Two flat openings in the sides of a camera arm, left and right, give access to spars and cables during assembly. Each needs a cover that lies flush, keeps rain out and can be taken off for repair.

The opening, in the flank's own plane (y aft, z up, mm):
- Corners: (67.3, 187.9), (67.3, 229.4), (−203.3, 388.8), (−203.3, 345.3), then open toward the head; upper edge from z 413.7 at y −201.8 to (104.9, 254.0) and (104.9, 159.5).
- Corner radii: 23.3 at (67.3, 229.4), 11.3 at (−203.3, 388.8), 26.7 at (−201.8, 413.7).
- The head's foam seal takes the cover's front end at y −230.5.
- A ledge, 2 mm wide, lies 2 mm below the flank's surface.

The cover carries no load except a hand's pressure. 120 a year.

A flat cover with no load asks for sheet, not a print. I take 1.5 mm ABS, laser-cut and painted to match the arm.

The ledge is 2 mm deep, so 1.5 mm of sheet leaves 0.5 mm for double-sided foam tape. The tape holds and seals in one, and there are no screws to break the surface. It can be cut through when the arm has to be opened.

The outline follows the opening with 0.4 mm of play all round, for the tolerance of a long opening and for the paint. The front end is cut straight and presses into the head's foam.

The two openings mirror each other and the sheet has no features on either face. One outline therefore serves both sides, turned over.

CAD program (build123d, mm):

```python
"""Boom flank."""

import math
from build123d import *

HALF = 110
LINER = [(128, 82.5, 0), (140, 68, 0), (162, 56, 4), (170, 62.5, 6)]
BOOM_FOOT, BOOM_TIP = (64, 50), (-232, 26.5)  # (y, half width) at the column's front and at the head
BOOM_BACK = 121
BOOM_TOP_Z, KNUCKLE_Z, KNUCKLE_Y = 417, 342, -200
UNDER_Z, UNDER_SLOPE = 227.5, 30.5  # where the underside leaves the column, and how steeply
OVER_Y, OVER_SLOPE = -201, 27.5  # where the back leaves the level top
FLANK_T, FLANK_IN, FLANK_REAR, FLANK_FOOT, FLANK_FOOT_SLOPE = 1.5, 3.7, 104.5, (67, 188.5), 37  # the side panels
BARREL_GAP = 1.5


def under_z(y, inset=0.0):
    slope = math.radians(UNDER_SLOPE)
    return UNDER_Z + (BOOM_FOOT[0] - y) * math.tan(slope) + inset / math.cos(slope)


def over_z(y, inset=0.0):
    slope = math.radians(OVER_SLOPE)
    return BOOM_TOP_Z - (y - OVER_Y) * math.tan(slope) - inset / math.cos(slope)


def boom_side(inset, front, foot):
    """The boom seen from the side, drawn in by inset; it starts at y = front and ends at z = foot."""
    column, back, knuckle = BOOM_FOOT[0] + inset, BOOM_BACK - inset, KNUCKLE_Y - inset
    crest = OVER_Y - inset * math.tan(math.radians(OVER_SLOPE / 2))
    rounded = {(column, under_z(column, inset)): 20 + inset, (knuckle, under_z(knuckle, inset)): 8 + inset, (crest, BOOM_TOP_Z - inset): 30 - inset, (back, over_z(back, inset)): 18 - inset}
    elbow, arch, top, nape = rounded
    with BuildSketch() as side:
        Polygon((column, foot), (back, foot), nape, top, (front, top[1]), (front, KNUCKLE_Z + inset), (knuckle, KNUCKLE_Z + inset), arch, elbow, align=None)
        for corner, radius in rounded.items():
            fillet(side.vertices().sort_by_distance((*corner, 0))[0], radius)
    return side.sketch


def flank_outline(play=0.0):
    """A side panel of the boom, in (y, z)."""
    front, rear, (foot_y, foot_z) = BOOM_TIP[0] + BARREL_GAP, FLANK_REAR + play, FLANK_FOOT
    with BuildSketch() as outline:
        add(boom_side(FLANK_IN - play, front - 10 * abs(play), LINER[0][0]))
        with Locations((rear, 0)):
            Rectangle(HALF, 2 * BOOM_TOP_Z, align=(Align.MIN, Align.CENTER), mode=Mode.SUBTRACT)
        with Locations(Location((foot_y, foot_z - play), -FLANK_FOOT_SLOPE)):
            Rectangle(2 * HALF, HALF, align=(Align.CENTER, Align.MAX), mode=Mode.SUBTRACT)
    return outline.sketch


with BuildPart() as panel:
    with BuildSketch():
        add(flank_outline())
    extrude(amount=FLANK_T)

result = panel.part
```
